- Shows the operator, through a window, that a circuit breaker's closing spring is charged. Nothing but the full charge may fill the window.
- Window: 24 high and 14.7 wide, level with the cam shaft's axis. The plate that it is cut in stands 76 from that axis.
- Shaft: 36 across. On the side away from the window, with the spring charged, it has a flat 17 from the axis.
- The shaft makes one turn a cycle: half of it in a few hundredths of a second when the breaker closes, the rest slowly.
- Room along the shaft, from the window's middle: 7.8 to a clutch, 9.1 to a switch bracket. Other parts leave 74 of radius.
- Indoors, for 10,000 cycles.
- 1,000 a year.

The flag shows its rim, so a thick plate does the work of a folded face. At 12.7 it nearly fills the window's width, and keeps 1.5 from the clutch.

An arm with a 72 radius brings the rim within 4 of the window's plate. It spans 24°, which is 30 high against the window's 24. So it fills the window only within 2.4° of the charged position; further off, a dark strip shows, but only if the hub is dark. The hub reaches 28 above and below the axis, and so stands behind the whole window at every angle. Yellow all over, the flag would always seem to show a charged spring. So only the rim is yellow; hub and arm are black.

Aluminium keeps it to about 85 g, a third of steel. That matters because the arm is out of balance on a shaft that jerks into motion at each closing.

The hub is 56 across, bored 36.1 to slide on the shaft. Its wall of 10 takes an M5 set screw opposite the arm. The screw bears on the shaft's flat, which keeps the flag from slipping round. It would tighten on the round of the shaft too, at a wrong angle, so the fitter must turn the flag until the screw meets the flat, and then see that the rim fills the window with the spring charged.

It is laser-cut, then bored and tapped. With bore and thread masked, it is painted black, and its rim alone yellow.

The model, in FreeCAD:

```python
"""Charge flag. Its rim faces the window when the spring is charged.

The origin lies on the shaft's axis, in the face next to the clutch. x points to the window, and z along the shaft, away from the clutch; the window's middle is at z = 6.35.

Paint it black, and only the rim yellow, as the hub stands behind the whole window at every angle; mask bore and thread.
Fitting: turn it until the set screw meets the shaft's flat, then see that the rim fills the window with the spring charged.
"""

import FreeCAD as App
import Part
from FreeCAD import Vector
from math import cos, radians, sin


def polar(centre, radius, angle):
    return centre + Vector(radius * cos(radians(angle)), radius * sin(radians(angle)), 0)


O = Vector(0, 0, 0)
SLIP = 0.1
CAM_SHAFT_D = 36
CHARGE_FLAG_R = 72
CHARGE_FLAG_T = 12.7

rim = Part.Arc(*[polar(O, CHARGE_FLAG_R, a) for a in (-12, 0, 12)]).toShape()
sides = Part.makePolygon([
    polar(O, CHARGE_FLAG_R, 12),
    Vector(0, 5, 0),
    Vector(0, -5, 0),
    polar(O, CHARGE_FLAG_R, -12),
])
flag = Part.Face(Part.Wire([rim] + sides.Edges)).extrude(Vector(0, 0, CHARGE_FLAG_T))
hub = Part.makeCylinder(CAM_SHAFT_D / 2 + 10, CHARGE_FLAG_T)
part = flag.fuse(hub).removeSplitter()

bore = Part.makeCylinder((CAM_SHAFT_D + SLIP) / 2, CHARGE_FLAG_T)
part = part.cut(bore)

cross_hole = Part.makeCylinder(5 / 2, CAM_SHAFT_D, Vector(0, 0, CHARGE_FLAG_T / 2), Vector(-1, 0, 0))
part = part.cut(cross_hole)

result = part
Part.show(result)
```
